The first link of a moving wooden finger is a stack of flat plates glued face to face. One plate in the middle keeps its two halves apart so that a thin link can pass between them. 200 are needed a year, for indoor use.

Measure x from the base hinge toward the next hinge, at x = 50, and y toward the back of the finger.

- The inner faces of the two halves must stand 2.3 mm apart. A 0.8 mm card lies beside this plate.
- The halves offer glue faces from x = 13.5 to 36.5, up to y = 10.
- The passing link's upper edge reaches y = 4.3 at x = 19 and y = 1.2 at x = 36.5.
- Parts turning about each hinge sweep a radius of 12.5 mm.
- Cross plates, 3 mm thick, are centred at x = 17.5 and 32.5 and seat at y = 7.
- It carries only clamping and handling loads.

The 2.3 mm gap less the 0.8 mm card leaves 1.5 mm, a stock thickness of plywood. The plate is a plain laser-cut profile.

The passing link slopes, so the lower edge slopes with it, from y = 5 at the base end to y = 2.5 at the far end. That clears the link by 0.7 mm at the tighter end and keeps more glue area than a level edge at y = 5 would.

The plate runs from x = 19.1 to 36.5. It begins at the far face of the first cross plate, so only the second needs a notch, 3.15 mm wide and down to y = 7. The far end stays 1 mm outside the sweep of the next joint. The top is level with the neighbouring plates at y = 10, which makes the stack easy to line up when gluing.

CAD program (CadQuery, mm):

```python
"""Proximal spacer."""

import cadquery as cq

PLY = 3  # the cross plates: sheets are picked within 0.1, and this is set to the batch, so that the notch follows it
THIN_PLY = 1.5
FIT = 0.15  # play of a cross plate in its notch
SLOT = PLY + FIT
LINKS = (50, 28, 28)
DISC_R = 10
SADDLE = 13.5  # from each hinge to where the halves rise to carry the cross plates
PROXIMAL_SPACER_Y = (5, 2.5)  # its lower edge slopes, clear of the passing link
FORMER_X = ((17.5, LINKS[0] - 17.5), (LINKS[1] / 2,), (17.5,))
FORMER_SEAT = 7

thickness = THIN_PLY

near, far = FORMER_X[0][0] + SLOT / 2, LINKS[0] - SADDLE
spacer = (
    cq.Workplane("XY")
    .polyline([(near, PROXIMAL_SPACER_Y[0]), (far, PROXIMAL_SPACER_Y[1]), (far, DISC_R), (near, DISC_R)])
    .close()
    .extrude(thickness)
)
former_notch = (
    cq.Workplane("XY")
    .center(FORMER_X[0][1], DISC_R)
    .rect(SLOT, 2 * (DISC_R - FORMER_SEAT))
    .extrude(thickness)
)

result = spacer.cut(former_notch)
```
